Every hinge in a swimming robot's tails needs a fork that takes the servo's torque into the next link. Datum: hinge axis at mid-height, x toward the next link.

- Servo horn: top face at z = 26, four M3 threads on a 14 mm circle, and a central screw head 5.7 mm across.
- Idler bearing: 10 mm outside, with a flange 11.6 x 0.8 mm whose top is at z = -24.7. It must not fix the fork's height.
- Next link: flat face at x = 53, M4 screws at z = ±14, 4 mm dowels at z = ±7.
- On some joints a cable guide hangs below the upper side, on a countersunk M3 screw at x = 29 and a 3 mm peg at x = 38.5.
- A ball of 37 mm radius round the axis stays still while the fork swings. Its slots leave room up to z = ±29.7.
- From x = 33 on, a tube of 62 mm bore slides over everything.
- Stall torque 4.5 N m; 45 a year.

The 62 mm bore decides the section. Arms 20 mm wide and 3 mm thick, 52 mm apart inside, measure 61.4 mm over their corners. Arms of 4 mm would measure 63.2 mm and jam.

The upper arm carries the torque edgewise. Through two of the horn's screw holes its modulus is 148 mm³, so 4.5 N m gives 30 MPa, easy for 6061. I mill the U from plate lying on its side, then round the ends and drill.

The web is 7 mm thick and starts at x = 46, so the M4 heads on it stay clear of the ball. Its dowel holes are reamed for a sliding fit.

The bearing's seat is reamed to 10.02 mm. The outer ring slides in it, with 0.5 mm between flange and arm, so the horn alone sets the height. A small lead-in at each tip helps the fork over the horn. All forks get the guide's two holes, so there is only one version.

CAD program (CadQuery, mm):

```python
"""Yoke."""

import math
import cadquery as cq

PITCH = 136  # joint to joint
THREAD = {3: (0.5, 3.4, 4), 4: (0.7, 4.5, 5.6)}
LEAD_IN = 0.5
DOWEL_SLIP = 4.03
MID = PITCH / 2
SERVO_W = 20
HORN_PCD = 14
HORN_HOLES = [(HORN_PCD / 2 * math.cos(math.radians(a)), HORN_PCD / 2 * math.sin(math.radians(a))) for a in range(45, 360, 90)]
YOKE_W, YOKE_T, YOKE_WEB, YOKE_SPAN, YOKE_PILOT = SERVO_W, 3, 7, 52, 6.2
BEARING_D = 10
BEARING_SEAT = BEARING_D + 0.02
BLOCK_L = 30
BACK = MID - BLOCK_L / 2  # joint axis to the yoke's back, which bears on the next link's flat face
TIES, DOWELS = [(0, 14), (0, -14)], [(0, 7), (0, -7)]  # y, z of the screws that tie the yoke to the next link, and of the dowels that centre it there
CORNER_R = 3.5
GUIDE_SCREW_X = 29
GUIDE_PEG_X = 38.5
GUIDE_SINK_D = 6.7


def yoke_outline():
    """The yoke seen from the side, with a lead-in at each arm's tip."""
    inner, tip, web = YOKE_SPAN / 2, -YOKE_W / 2, BACK - YOKE_WEB
    half = [(BACK, inner + YOKE_T), (tip, inner + YOKE_T), (tip, inner + LEAD_IN), (tip + 2, inner), (web, inner)]
    return cq.Workplane("XZ").polyline(half + [(x, -z) for x, z in reversed(half)]).close()


high, outline = YOKE_SPAN / 2 + YOKE_T, yoke_outline()

# round ends of the arms
arm_ends = cq.Workplane("XY").center(BACK, 0).slot2D(2 * BACK + YOKE_W, YOKE_W).extrude(high + 1, both=True)

yoke = (
    outline.extrude(YOKE_W / 2, both=True)
    .edges("|Y")
    .filter(lambda e: e.Center().x > 0)  # corners of the web
    .fillet(CORNER_R)
    .intersect(arm_ends)
)
yoke = (
    yoke.copyWorkplane(cq.Workplane("XY", origin=(0, 0, high)))
    .pushPoints([(0, 0)])
    .hole(YOKE_PILOT, YOKE_T)
    .pushPoints(HORN_HOLES + [(GUIDE_PEG_X, 0)])
    .hole(THREAD[3][1], YOKE_T)
    .pushPoints([(GUIDE_SCREW_X, 0)])
    .cskHole(THREAD[3][1], GUIDE_SINK_D, 90, YOKE_T)
)
yoke = (
    yoke.copyWorkplane(cq.Workplane("XY", origin=(0, 0, -YOKE_SPAN / 2)))
    .pushPoints([(0, 0)])
    .hole(BEARING_SEAT, YOKE_T)
)
yoke = (
    yoke.copyWorkplane(cq.Workplane("YZ", origin=(BACK, 0, 0)))
    .pushPoints(TIES)
    .hole(THREAD[4][1], YOKE_WEB)
    .pushPoints(DOWELS)
    .hole(DOWEL_SLIP, YOKE_WEB)
)

result = yoke
```
